- One sheet of a stator tooth. Twelve 43 mm stacks close into a ring and are laser-welded along their outer joints.
- Datum: the motor's axis, y along the tooth.
- Inside: an eight-pole rotor, 45.2 mm across, to run with 0.4 mm of air; up to 300 Hz.
- Outside: an aluminium housing with a 75 mm bore, shrunk on at 170 °C and working at about 100 °C. No weld may stand on this fit.
- A 2.5 mm dowel reaches in through the housing to 36 mm radius, and may have to take 7.1 N m.
- The coil: 40 turns of 0.82 mm wire over 0.2 mm film, wound from outside.
- End caps have two 1.2 mm pegs at x = ±1.8, y = 34.4.
- Sheets must leave the press already held together.
- 61.2 million a year.

At 61 million sheets a year every feature has to come out of one progressive die. I use 0.5 mm M400-50A, so 86 sheets make a stack.

The tooth is 7 mm wide. Its flux splits evenly at its peak, but when a neighbour carries none, two thirds of it goes one way. It is then at 0.87 of its peak, so the yoke needs 7 × 0.87 × 2/3 = 4 mm. It has 5 mm on either side of the dowel's groove. The peg holes leave 3.8 mm of that, which is enough: they stand over the tooth, and a quarter of its flux joins the yoke beyond them, so under 3 mm is needed there. At the joints, under the weld's vee, the yoke has 3.5 mm. That is 0.5 mm short, and the iron there runs 15% denser than in the tooth, but only over the vee's width of 0.8 mm, which costs little flux. The shoe is 10 mm wide and closes the slot to 2 mm at the bore.

The ring is 75.1 mm across, for 0.1 mm of grip. A groove in the back takes the dowel in case heat loosens that grip. A 0.4 mm chamfer at each outer corner makes a vee that sinks the weld under the fit. A round rib on one joint face enters a groove on the next, which lines the segments up.

Two dimples, 2.6 mm square, lock each sheet into the next. The 86th sheet is a part of its own, with its dimples punched right through, so that the stacks leave the press separate. The dimples lie on the tooth's middle line. One peg hole is round and the other a slot, so the caps' spacing may vary.

The model, in build123d:

```python
"""Stator lamination."""

import math
from build123d import *

DOWEL_D = 2.5
DOWEL_SLIP = DOWEL_D + 0.1
STATOR_DOWEL_L = 4
STATOR_BORE = 75
TEETH = 12
SHEET = 0.5
DIMPLE_W, DIMPLE_H, DIMPLE_GRIP = 2.6, 0.3, 0.02
STATOR_DIMPLES = [(26, 90), (31.5, 90)]  # radius and angle
STATOR_GRIP = 0.1  # in an H6 bore; 0.16 of play at 170 C, and 0.03 of grip left at 100 C
STATOR_ID = 46
TOOTH_W, TIP_W = 7, 10
TIP_AT, NECK_AT, YOKE_AT = 23.4, 24.3, 32.5
SLOT_R = 0.6
LOCK_AT, LOCK_D, LOCK_PLAY = 35.6, 1.4, 0.04  # rib and groove on the yoke's edges
WELD_VEE = 0.4  # sinks the seam between two segments under the fit
BACK_GROOVE_AT, BACK_GROOVE_R = 35.9, 0.3  # takes the stator's dowel
PEG_AT = (1.8, 34.4)
PEG_D = 1.2
PEG_SLOT = 1.5  # one peg stands in a hole, the other in a slot that points at it
LOW = (Align.CENTER, Align.CENTER, Align.MIN)


def tan(degrees):
    return math.tan(math.radians(degrees))


def turned(point, degrees):
    c, s = math.cos(math.radians(degrees)), math.sin(math.radians(degrees))
    return (point[0] * c - point[1] * s, point[0] * s + point[1] * c)


def mirrored(point):
    return (-point[0], point[1])


SLOT_HALF = 180 / TEETH  # from a tooth's middle to the slot's
SLOT_CORNER = (YOKE_AT * tan(SLOT_HALF), YOKE_AT)


def dimple_places(dimples):
    return [Rot(0, 0, angle) * Pos(radius, 0) for radius, angle in dimples]


def stator_blank():
    far = STATOR_BORE
    side = [(TIP_W / 2, STATOR_ID / 4 + TIP_W), (TIP_W / 2, TIP_AT), (TOOTH_W / 2, NECK_AT), (TOOTH_W / 2, YOKE_AT), SLOT_CORNER, (far * tan(SLOT_HALF), far)]
    with BuildSketch() as tee:
        Polygon(*side, *[mirrored(p) for p in side[::-1]], align=None)
        fillet([v for v in tee.vertices() if abs(abs(v.X) - TOOTH_W / 2) < 0.01], SLOT_R)
        Circle((STATOR_BORE + STATOR_GRIP) / 2, mode=Mode.INTERSECT)
        Circle(STATOR_ID / 2, mode=Mode.SUBTRACT)
        chamfer([tee.vertices().sort_by(Axis.X)[k] for k in (0, -1)], WELD_VEE)
        with Locations(turned((0, LOCK_AT), SLOT_HALF)):
            Circle(LOCK_D / 2)
        with Locations(turned((0, LOCK_AT), -SLOT_HALF)):
            Circle((LOCK_D + LOCK_PLAY) / 2, mode=Mode.SUBTRACT)
        with Locations((0, BACK_GROOVE_AT)):
            RectangleRounded(DOWEL_SLIP, STATOR_DOWEL_L, BACK_GROOVE_R, align=(Align.CENTER, Align.MIN), mode=Mode.SUBTRACT)
        with Locations(PEG_AT):
            Circle(PEG_D / 2, mode=Mode.SUBTRACT)
        with Locations(mirrored(PEG_AT)):
            SlotOverall(PEG_SLOT, PEG_D, mode=Mode.SUBTRACT)
    return tee.sketch


blank = stator_blank()
dimples = STATOR_DIMPLES

with BuildPart() as sheet:
    extrude(blank, amount=SHEET)
    with Locations(*dimple_places(dimples)):
        Box(DIMPLE_W, DIMPLE_W, DIMPLE_H, align=LOW, mode=Mode.SUBTRACT)
        with Locations((0, 0, SHEET)):
            Box(DIMPLE_W + DIMPLE_GRIP, DIMPLE_W + DIMPLE_GRIP, DIMPLE_H, align=LOW)

result = sheet.part
```
